A damper for a small vehicle needs its piston rod. Take the pivot of the damper's top eye as datum.

The rod slides through two O-rings made for 3 mm and a 3.1 mm guide. The piston is 2.5 mm thick with a 3.1 mm hole; E-clips, 0.6 mm thick, for a 2.3 mm groove hold it on both sides. Fully out, the lower clip rests on the chamber's floor, 53.6 mm below the datum, and the lower eye's pivot is then 112 mm below it. That eye is acetal with an M3 thread; the rod bottoms 8.5 mm above its pivot and has 7 mm of thread to hold it.

When the vehicle drops off a ledge the rod is pulled with up to 50 N. It works in silicone oil inside and in dust and damp outside. We use 40 a year, two per vehicle.

A rod that rubs on seals has to be smooth and stay free of rust. Ground 303 stainless bar comes at 3 mm with that surface, so only its ends are machined.

**Length.** From the chamber's floor to the rod's seat in the eye is 112 − 53.6 − 8.5 = 49.9 mm. Above the floor come a groove of 0.65, the piston's 2.5, another groove of 0.65 and a 0.8 mm end that backs the upper clip. Together that is 54.5 mm.

**Grooves.** They are 0.05 mm wider than the clips, so the clips snap in and the piston hardly moves. The core there is 2.3 mm thick, the weakest section: 50 N on 4.15 mm² is 12 MPa.

**Thread.** M3, 8 mm long. It fills the eye's 7 mm and leaves 1 mm over, so the rod reaches the bottom of its hole before the thread ends.

The part in FreeCAD (millimetres):

```python
"""Rear damper rod."""

import FreeCAD as App
import Part
from FreeCAD import Vector

STROKE = 28.5
NOSE = 60
GUIDE_L, GLAND_L, SEAL_CAP_FLOOR = 3, 3.4, 1.5
ROD_D = 3
ROD_STUB = 0.8
PISTON_T = 2.5
CLIP_GROOVE_D = 2.3
CLIP_GROOVE_W = 0.65
ROD_END = 8.5
BUMPER, BUMPER_SEAT = (2.9, 8, 3), 19  # the bump rubber in the retainer: bore, outside, height; it gives 1.5 beyond the stroke


def turned(profile):
    """Revolves a profile of (radius, z) about z."""
    points = [Vector(r, 0, z) for r, z in profile]
    face = Part.Face(Part.makePolygon(points + points[:1]))
    return face.revolve(Vector(0, 0, 0), Vector(0, 0, 1), 360)


def stepped(*steps, chamfer=0.3):
    """The outside of a turned piece as (radius, z), from steps (diameter, from, to); both ends are chamfered."""
    points = [(d / 2, z) for d, *span in steps for z in span]
    (r0, z0), (r1, z1) = points[0], points[-1]
    return [(r0 - chamfer, z0), (r0, z0 + chamfer), *points[1:-1], (r1, z1 - chamfer), (r1 - chamfer, z1)]


def solid(outside):
    """Closes such a profile on the axis."""
    return [(0, outside[0][1]), *outside, (0, outside[-1][1])]


def chamber_floor():
    return NOSE - GUIDE_L - GLAND_L


def shut_length():
    """From eye to eye, when the bump rubber meets the seal cap."""
    return NOSE + SEAL_CAP_FLOOR + BUMPER_SEAT + BUMPER[2]


def rod_length():
    """Fully out, the piston's lower clip lies on the chamber's floor."""
    return round(shut_length() + STROKE - chamber_floor() + PISTON_T + 2 * CLIP_GROOVE_W + ROD_STUB - ROD_END, 2)


def rod_profile():
    """z = 0 is the piston's top face."""
    top, low = CLIP_GROOVE_W + ROD_STUB, -PISTON_T - CLIP_GROOVE_W
    return stepped((ROD_D, top - rod_length(), low), (CLIP_GROOVE_D, low, -PISTON_T), (ROD_D, -PISTON_T, 0), (CLIP_GROOVE_D, 0, CLIP_GROOVE_W), (ROD_D, CLIP_GROOVE_W, top))


result = turned(solid(rod_profile()))
Part.show(result)
```
